The circuit board that runs a spraying drone's pumps lives in a closed box on the back of the tank. You design the base; the cover exists.

Datum: the middle of the base's mounting face, z away from the tank.
- Tank: two round studs, 10 mm across, at x = ±72 mm, for 4.2 mm tapping screws.
- Board: 116 x 48 x 1.6 mm, with 3.2 mm holes at (±52, ±18). Its underside lies at z = 6.
- Cover: PA6-GF30, 126 x 58 mm outside, with walls of 2.4 mm that end at z = 2.4 and are welded on there. Four posts, bored 3.2 mm, press on the board's top over its holes.

The board is tested before the cover goes on, and nothing may hold it but the two halves. The box meets pesticide, wash water and vibration, and is never opened again. 20,000 a year.

A weld needs the same plastic on both sides and a flat land under the cover's wall. The base is therefore a plain moulded plate in PA6-GF30, 126 x 58 mm and 2.4 mm thick. Glass-filled nylon keeps it stiff between the two studs.

Inside the 2.4 mm land runs a tongue, 2 mm high and 1.4 mm thick. It goes inside the cover, locates it for welding, and keeps weld flash away from the board. It measures 120.9 x 52.9 mm at the land and the cover's inside 121.2 x 53.2 mm, which leaves 0.15 mm of play all round. Both taper by 1.5°, so without that play a tongue only 0.05 mm too large on each side would hold the cover 1.9 mm off its weld.

Four posts, 5 mm across, carry the board at z = 6, which leaves 3.6 mm below it for solder and wire ends. A 2.8 mm pin on each post passes through the board and 1.6 mm into the cover's post. It has 0.23 mm of play there, so the tongue alone locates the cover; a 3.0 mm pin would have 0.13 mm, and touch before the tongue does. The pins locate the board and the posts clamp it, so it needs no screws. A board's thickness varies by 10%: if the posts left exactly 1.6 mm, a thin one would be loose by 0.16 mm and a thick one would hold the cover off its weld. The posts therefore end at z = 5.6, and each has three small crush points up to z = 6.4, which the board flattens as the cover is pressed on. The cover's posts end at z = 7.6, so the points bite on the thinnest board by 0.24 mm and the posts clear the thickest by as much, which leaves room for errors in moulding and welding.

Ears extend the plate to 160 mm, with 4.5 mm holes over the studs. They lie outside the welded seam, so the mounting screws don't pierce the box.

CAD program (FreeCAD, mm):

```python
"""Spray module base. Its tongue locates the cover, which is welded on over the tested board."""

from math import radians, tan

import FreeCAD as App
import Part
from FreeCAD import Vector


def grid(xs, ys):
    return [(x, y) for x in xs for y in ys]


def both(v):
    return v, -v


CLEAR = {3: 3.4, 4: 4.5, 5: 5.5, 6: 6.6, 12: 12.5}
BOARD_T = 1.6
BOARD_SCREW_HOLE = 3.2
MODULE_SCREWS = both(72)
MODULE_SIZE = (126, 58)
MODULE_WALL = 2.4
MODULE_BOARD_Z = 6
MODULE_POSTS = grid(both(52), both(18))
TONGUE_PLAY = 0.15  # all round, inside the cover
CRUSH = 0.4  # the posts end so far below the board's underside, and their crush points as far above it
CRUSH_POINTS = [(x + i, y + j) for x, y in MODULE_POSTS for i, j in ((2, 0), (-1, 1.73), (-1, -1.73))]  # outside the board's holes


def inset(size, d):
    """The rectangle whose sides lie d further in."""
    return size[0] - 2 * d, size[1] - 2 * d


def outline(size, r, z):
    x, y = size[0] / 2 - r, size[1] / 2 - r
    corners = ((x, y, 0), (-x, y, 90), (-x, -y, 180), (x, -y, 270))
    arcs = [Part.makeCircle(r, Vector(cx, cy, z), Vector(0, 0, 1), a, a + 90) for cx, cy, a in corners]
    edges = []
    for a, b in zip(arcs, arcs[1:] + arcs[:1]):
        edges += [a, Part.makeLine(a.Vertexes[-1].Point, b.Vertexes[0].Point)]
    return Part.Wire(edges)


def pad(size, z0, z1, r, draft):
    """A centred rectangle with corners of radius r, from z0 to z1; it narrows toward z1."""
    lean = abs(z1 - z0) * tan(radians(draft))
    return Part.makeLoft([outline(size, r, z0), outline(inset(size, lean), r - lean, z1)], True, True)


def boss(places, d, z0, z1, draft):
    """Round bosses, d across at z0; they narrow toward z1."""
    tip = d / 2 - (z1 - z0) * tan(radians(draft))
    return [Part.makeCone(d / 2, tip, z1 - z0, Vector(x, y, z0)) for x, y in places]


MODULE_EARS = grid(MODULE_SCREWS, [0])

tongue = inset(MODULE_SIZE, MODULE_WALL + TONGUE_PLAY)
rim = pad(tongue, MODULE_WALL, MODULE_WALL + 2, 4, 1.5)
rim = rim.cut(pad(inset(tongue, 1.4), MODULE_WALL + 2, MODULE_WALL, 2.6, 1.5))

base = pad(MODULE_SIZE, 0, MODULE_WALL, 6, 2)
base = base.fuse(pad((2 * MODULE_SCREWS[0] + 16, 18), 0, MODULE_WALL, 7, 2))
base = base.multiFuse(
    [rim]
    + boss(MODULE_POSTS, 5, MODULE_WALL, MODULE_BOARD_Z - CRUSH, 1)
    + boss(MODULE_POSTS, BOARD_SCREW_HOLE - 0.4, MODULE_BOARD_Z - CRUSH, MODULE_BOARD_Z + 2 * BOARD_T, 1)  # looser in the cover than the tongue
    + boss(CRUSH_POINTS, 0.8, MODULE_BOARD_Z - CRUSH, MODULE_BOARD_Z + CRUSH, 22)  # the board flattens them
)
for x, y in MODULE_EARS:
    base = base.cut(Part.makeCylinder(CLEAR[4] / 2, MODULE_WALL + 2, Vector(x, y, -1)))

result = base.removeSplitter()
Part.show(result)
```
